This is the last and most heavily loaded pinion of a robot joint. It drives the 40-tooth output wheel at 40:13, with 2.55 N m at the peak for up to 2 s and a quarter of that steadily. The output wheel has module 0.5, 20° and a profile shift of -0.4, on an axis 13.25 mm away. Taking heights from the plane where the pinion's own driving wheel sits, the output teeth lie 0.3 to 7.3 mm below. The driving wheel is 4.2 mm thick with a 5.00 mm bore. It has 35 teeth of module 0.4 and 20°, and its own driver stands 63° round the pin from the output axis. A fixed, greased 2.99 mm pin, which tapers from 3.9 mm above, carries the pinion, between thrust washers 7.4 mm below and 4.5 mm above. Volume: 3,000 a year.

At 13 teeth the pitch radius is 3.25 mm, so the teeth carry 2.55/0.00325 = 785 N. That decides the material: 16MnCr5, case-hardened. I estimate about 2,100 MPa on the flanks at the peak, where 2,400 dents them, so life at the peak has to be tested.

A shift of +0.4 avoids undercut, thickens the tooth foot and gives a root of 5.65 mm. That leaves 1.3 mm of steel over the bore. The 7.4 mm of teeth use all the height down to the washer and cover the output wheel's full face.

The driving wheel goes on a 5.02 mm stub, below the root diameter so that the hob runs out freely. It is pressed on, laser-welded and hardened with the pinion. The stub ends 0.2 mm above the wheel as a thrust face.

The bore runs through all 11.8 mm, and bears on the pin over 11.2 mm, between its lead-in below and the pin's taper. The output wheel pushes with 785/cos 20° = 835 N, and the driving wheel's teeth with 2.55/0.007/cos 20° = 388 N. In the worse direction of turning these forces stand 77° apart and add up to 995 N, which spreads to 995/(3 × 11.2) = 30 MPa on average. It is ground after hardening, to cure the distortion.

The model, in CadQuery:

```python
"""Fourth pinion."""

import math
import cadquery as cq

PRESSURE_ANGLE = 20
PINIONS = {1: (0.3, 16, 0.5), 2: (0.3, 16, 0.25), 3: (0.4, 13, 0.35), 4: (0.5, 13, 0.4)}  # module, teeth, shift
BACKLASH, ROOT_FILLET = 0.02, 0.4  # off each tooth; in modules
WHEEL_WIDTH = {1: 1.2, 2: 1.4, 3: 2.1, 4: 4.2}
PINION_LENGTH = {1: 1.8, 2: 2.5, 3: 4.7, 4: 7.4}
STUB_D, STUB_PRESS, STUB_LEAD_IN = {1: 4, 2: 4, 3: 4, 4: 5}, 0.02, 0.15
COLLAR, TOOTH_CHAMFER = 0.2, 0.1  # the stub stands proud of its wheel as a thrust face
AXLE_D, RUNNING_FIT = {1: 2, 2: 2.5, 3: 2, 4: 3}, 0.03  # the pin is ground 0.01 under size, which makes 0.04 of play


def tip_d(module, teeth, shift):
    return module * (teeth + 2 + 2 * shift)


def root_d(module, teeth, shift):
    return module * (teeth - 2.5 + 2 * shift)


def polar(radius, degrees):
    return radius * math.cos(math.radians(degrees)), radius * math.sin(math.radians(degrees))


def bore(diameter, z0, z1, sink):
    """A hole from z0 up to z1, with a lead-in at both mouths."""
    radius = diameter / 2
    wall = [(radius + sink, z0), (radius, z0 + sink), (radius, z1 - sink), (radius + sink, z1)]
    return cq.Workplane("XZ").polyline([(0, z0), *wall, (0, z1)]).close().revolve(360, (0, 0, 0), (0, 1, 0))


def tooth_outline(gear, z):
    """Involute teeth, the first on +X."""
    module, teeth, shift = gear
    angle, pitch = math.radians(PRESSURE_ANGLE), module * teeth / 2
    base, tip, root = pitch * math.cos(angle), tip_d(*gear) / 2, root_d(*gear) / 2
    thick = module * (math.pi / 2 + 2 * shift * math.tan(angle)) - BACKLASH

    def flank(radius, centre, side):
        pressure = math.acos(min(base / radius, 1))
        half = thick / (2 * pitch) + math.tan(angle) - angle - math.tan(pressure) + pressure
        return polar(radius, centre + side * math.degrees(half))

    step = 360 / teeth
    start = max(base, root + ROOT_FILLET * module)
    outline = cq.Workplane("XY", origin=(0, 0, z)).moveTo(*flank(start, 0, -1))
    for centre in (k * step for k in range(teeth)):
        rising, falling = ([flank(r, centre, side) for r in (start, (start + tip) / 2, tip)] for side in (-1, 1))
        outline = (
            outline.threePointArc(rising[1], rising[2])
            .threePointArc(polar(tip, centre), falling[2])
            .threePointArc(falling[1], falling[0])
            .threePointArc(polar(root, centre + step / 2), flank(start, centre + step, -1))
        )
    return outline.close()


n = 4

top, foot = WHEEL_WIDTH[n] + COLLAR, -PINION_LENGTH[n]
stub = cq.Workplane("XY").circle((STUB_D[n] + STUB_PRESS) / 2).extrude(top).faces(">Z").edges().chamfer(STUB_LEAD_IN)
pinion = (
    tooth_outline(PINIONS[n], foot)
    .extrude(-foot)
    .union(stub)
    .cut(bore(AXLE_D[n] + RUNNING_FIT, foot, top, TOOTH_CHAMFER))
)

result = pinion
```
